Each time a robot picks up a tool, this round pin centres it. A second, relieved pin stands 80 mm away and is not your concern.

Datum: the parting face. The pin is held in an aluminium body above it, in an 8 H7 hole 10.5 mm deep. Below, it enters a hardened bush with an 8.01 mm bore, which lies from 0.2 to 10.2 mm under the face; the hole goes on to 12 mm. Play in the bush should be about 0.015 mm. The tool may leave while tilted by 2° and must not jam. A boss has already brought it within a fraction of a millimetre.

The coupling's rated torque is 120 N m, shared by both pins as a pair of forces. The pins are greased, and should last for hundreds of thousands of changes. We need 40 a year.

A straight pin with 0.015 mm of play would jam as soon as the tool tilts. This one bears on a short crown instead: 7.995 mm across at its middle, 5 mm below the face, falling to 7.5 mm within 2.2 mm each way. From there a cone runs to a 4.5 mm tip, 11 mm below the face, to find the bush.

The pair of pins makes 120 / 0.08 = 1,500 N on each. At the 7.5 mm neck, 5 mm from the crown, that is 7,500 / 41.4 = 181 MPa in bending. The shank is 8.03 mm, a 0.03 mm press fit, and reaches 10 mm into the body, about 9 mm of it bearing. Its edge pressure in the aluminium is then 1,500 / (8 × 9) × (4 + 6 × 5.5 / 9) = 160 MPa, below the roughly 275 MPa at which 6061-T6 yields.

16MnCr5 gets a hard case against wear and keeps a tough core. The pin is turned from bar, case hardened, then ground on taper, crown and shank.

The part in FreeCAD (millimetres):

```python
"""Locating pin. z = 0 is the parting face."""

import FreeCAD as App
import Part
from FreeCAD import Vector

LEAD = 0.5  # lead-in of seats and spigots
PRESS = 0.03
PIN_D, PIN_IN, PIN_OUT, PIN_TIP_D = 8, 10, 11, 4.5
BUSH_BORE, PIN_PLAY = PIN_D + 0.01, 0.015  # the bush's F7 bore as the press closes it, and the pin's play in it
PIN_SHANK_D, PIN_CROWN_D, PIN_NECK_D, PIN_STEP = PIN_D + PRESS, BUSH_BORE - PIN_PLAY, 7.5, 0.5
CROWN_Z, CROWN_HALF = -5, 2.2  # the pins bear on a crown, so a tool that stands 2 degrees aslant comes off freely


def pin_crown():
    """The arc that bears in the bush, in the pin's half section."""
    return Part.Arc(
        Vector(PIN_NECK_D / 2, 0, CROWN_Z - CROWN_HALF),
        Vector(PIN_CROWN_D / 2, 0, CROWN_Z),
        Vector(PIN_NECK_D / 2, 0, CROWN_Z + CROWN_HALF),
    ).toShape()


def locating_pin_outline():
    """Without its crown."""
    points = [
        (PIN_NECK_D, CROWN_Z + CROWN_HALF),
        (PIN_NECK_D, 0),
        (PIN_SHANK_D, PIN_STEP),
        (PIN_SHANK_D, PIN_IN - LEAD),
        (PIN_SHANK_D - 2 * LEAD, PIN_IN),
        (0, PIN_IN),
        (0, -PIN_OUT),
        (PIN_TIP_D, -PIN_OUT),
        (PIN_NECK_D, CROWN_Z - CROWN_HALF),
    ]
    return Part.makePolygon([Vector(d / 2, 0, z) for d, z in points])


section = Part.Face(Part.Wire([pin_crown()] + locating_pin_outline().Edges))
pin = section.revolve(Vector(0, 0, 0), Vector(0, 0, 1), 360)

result = pin
Part.show(result)
```
